This is the face that the user of a panel-mounted circuit breaker sees and touches. From the case's centre, with y towards the line end and z up from the panel, it sits on a rim 90 mm wide at z 76.5, over an inner cover 86 mm wide with its top at z 80.5, and is held at (-30, 16) and, through the trip board at z 83.6, at (36.4, -45); keys with 8 mm shanks must pass it at y ±55. The handle turns about y -6, z 60, from 19.5° towards the load end to 20° towards the line end, with a stem 17.3 × 8.4 mm on a skirt 22 mm wide and 33 mm in radius; a 4.4 mm trip button at (16, -24.6), a lamp at (-37.1, -38) and two 5 mm setting dials at (16.8, -36.3) and (23.3, -43.5), each limited to 120° either way, must also be reached, on 100,000 breakers a year.

Polycarbonate of flame class V0 is tough enough for a face that gets knocked, and injection moulding forms the openings, guides and stops in one shot. Walls stay near 2 mm, with skirts of 1.8 mm, so that the shell cools evenly.

- **Handle slot.** It is 19.4 × 36 mm at the top. At 20° the stem clears its end by about 0.4 mm at the closest. The underside is hollowed to a 33.5 mm radius, so the skirt fills the slot from below with a 0.5 mm gap.
- **Length.** The cover ends at y ±51, exactly where an 8 mm key at y 55 begins.
- **Button.** A sleeve with a 4.75 mm bore, about 6 mm long, guides the 4.4 mm button.
- **Dials.** Moulded 2 mm pegs stop each dial at 120° either way, which spares the small trimmers underneath.
- **Screws.** Both sit in wells that reach down to their seats. One clamps the board as well, which saves a screw.
- **Labels.** A recess 0.5 mm deep takes the setting window.

CAD program (CadQuery, mm):

```python
"""Front cover."""

from math import acos, cos, degrees, radians, sin
import cadquery as cq

PITCH, LENGTH = 30, 130
WIDTH, END = 3 * PITCH, LENGTH / 2
SIDES = (-1, 1)
RIM, COVER_TOP, SHOULDER, PLATEAU, CROWN = 76.5, 80.5, 82.5, 90.7, 95.6
DRAFT, WALL = 0.5, 2
TERMINAL_Y = 55
KEY_HOLE = 8
FRONT_SCREW, BUTTON, LIGHT, DIALS = (-30, 16), (16, -24.6), (-37.1, -38), [(16.8, -36.3), (23.3, -43.5)]
FRAME_X = 21.8
PIVOT = (-6, 60)  # (y, z)
DIAL_TURN = 120
SKIRT_R = 33
PEG_D = 2
BOARD_Z = 82
BOARD_T = 1.6
BOARD_SCREWS = [(s * 36.4, -45) for s in SIDES]
BOARD_TOP = BOARD_Z + BOARD_T
TRIMMER_H = 3.4
DIAL_HOLE = 5.8
DIAL_LUG, DIAL_STOP_R, FLANGE = (3.1, 230), 4.3, (BOARD_TOP + TRIMMER_H, PLATEAU - WALL - 0.4)  # lug: radius, angle


def block(us, vs, levels, draft=0):
    """A rectangle extruded between two levels, narrowing toward the end."""
    return (
        cq.Workplane("XY", origin=(sum(us) / 2, sum(vs) / 2, levels[0]))
        .rect(us[1] - us[0], vs[1] - vs[0])
        .extrude(levels[1] - levels[0], taper=draft)
    )


def rounds(places, d, levels, draft=0):
    """Circles extruded between two levels, narrowing toward the end."""
    return (
        cq.Workplane("XY", origin=(0, 0, levels[0]))
        .pushPoints(places)
        .circle(d / 2)
        .extrude(levels[1] - levels[0], taper=draft)
    )


def span(half, middle=0):
    return middle - half, middle + half


def front_form(inset):
    """Plateau and crowned surround of the front cover, less an inset."""
    barrel = (
        cq.Workplane("XZ", origin=(0, END, 0))
        .center(0, CROWN - 170)
        .circle(170 - inset)
        .extrude(2 * END)
    )
    crown = block(span(22.6 - inset), span(23 - inset, PIVOT[0]), (RIM, CROWN + 1), draft=DRAFT).intersect(barrel)
    if not inset:
        crown = crown.edges("|Y").edges(">Z").fillet(1)
    plateau = (
        block(span(42.1 - inset), (-50.6 + inset, 28 - inset), (RIM, PLATEAU - inset), draft=DRAFT)
        .edges("|Y").edges(">Z")
        .fillet(3 - inset)
    )
    return crown.union(plateau)


def handle_slot(more, run=1):
    """The flared handle slot, grown by a margin; run stretches it upward along its flare."""
    foot = 89.5
    return (
        cq.Workplane("XY", origin=(0, PIVOT[0], foot))
        .rect(18.6 + 2 * more, 31.2 + 2 * more)
        .workplane(offset=run * (CROWN - more - foot))
        .rect(18.6 + run * 0.8 + 2 * more, 31.2 + run * (4.8 - more) + 2 * more)
        .loft()
    )


FRONT_WELLS = [(FRONT_SCREW, 7, 3.2, COVER_TOP), (BOARD_SCREWS[1], 4.8, 2.5, BOARD_TOP)]  # place, well, hole, foot
WINDOW = (-34, 32.5), (-49, -31.5), (PLATEAU - 0.5, PLATEAU)

cover = (
    block(span(WIDTH / 2), span(TERMINAL_Y - KEY_HOLE / 2), (RIM, SHOULDER), draft=1)
    .edges("|Y").edges(">Z")
    .fillet(1)
    .union(front_form(0))
    .cut(block(span(WIDTH / 2 - WALL + 0.2), span(END), (RIM, COVER_TOP), draft=1))
    .cut(front_form(WALL))
    .cut(block(span(FRAME_X + 0.2), span(12, PIVOT[0]), (RIM, PLATEAU - 1.5), draft=DRAFT))  # clears the head of a pin that swings with the handle, up to z 88.5
    .union(handle_slot(1.5))
    .cut(handle_slot(0, run=2))
)
skirt = cq.Workplane("YZ", origin=(-11.7, 0, 0)).center(*PIVOT).circle(SKIRT_R + 0.5).extrude(2 * 11.7)
cover = cover.cut(skirt)

for place, well, hole, foot in FRONT_WELLS:
    cover = (
        cover.union(rounds([place], well + 2.8, (PLATEAU - 1.5, foot), draft=1))
        .cut(rounds([place], well, (PLATEAU, foot + WALL), draft=1))
        .cut(rounds([place], hole, (foot, PLATEAU)))
    )

cover = (
    cover.cut(block(*WINDOW).edges("|Z").fillet(1))
    .union(rounds([BUTTON], 6.8, (CROWN - WALL, PLATEAU - WALL), draft=DRAFT))  # a sleeve guides the button all the way
    .cut(rounds([BUTTON], 4.75, (PLATEAU - WALL, CROWN)))
    .union(rounds([LIGHT], 6.4, (PLATEAU - 1.5, FLANGE[1])))  # the light guide's seat
    .cut(rounds([LIGHT], 3.6, (FLANGE[1], PLATEAU)))
    .cut(rounds(DIALS, DIAL_HOLE, (PLATEAU - WALL, PLATEAU)))
)

lug_r, lug_angle = DIAL_LUG
reach = DIAL_TURN + degrees(acos((lug_r**2 + DIAL_STOP_R**2 - PEG_D**2) / (2 * lug_r * DIAL_STOP_R)))
stops = [
    (x + DIAL_STOP_R * cos(radians(lug_angle + s * reach)), y + DIAL_STOP_R * sin(radians(lug_angle + s * reach)))
    for x, y in DIALS
    for s in SIDES
]
cover = cover.union(rounds(stops, PEG_D, (PLATEAU - WALL, PLATEAU - WALL - 1.4)))  # the dials' stops

for x, y in DIALS:  # ticks
    ticks = (
        cq.Workplane("XY", origin=(x, y, WINDOW[2][0] - 0.2))
        .polarArray(3.8, -30, 40, 7, fill=False)
        .rect(0.9, 0.4)
        .extrude(0.4)
    )
    cover = cover.cut(ticks)

result = cover
```
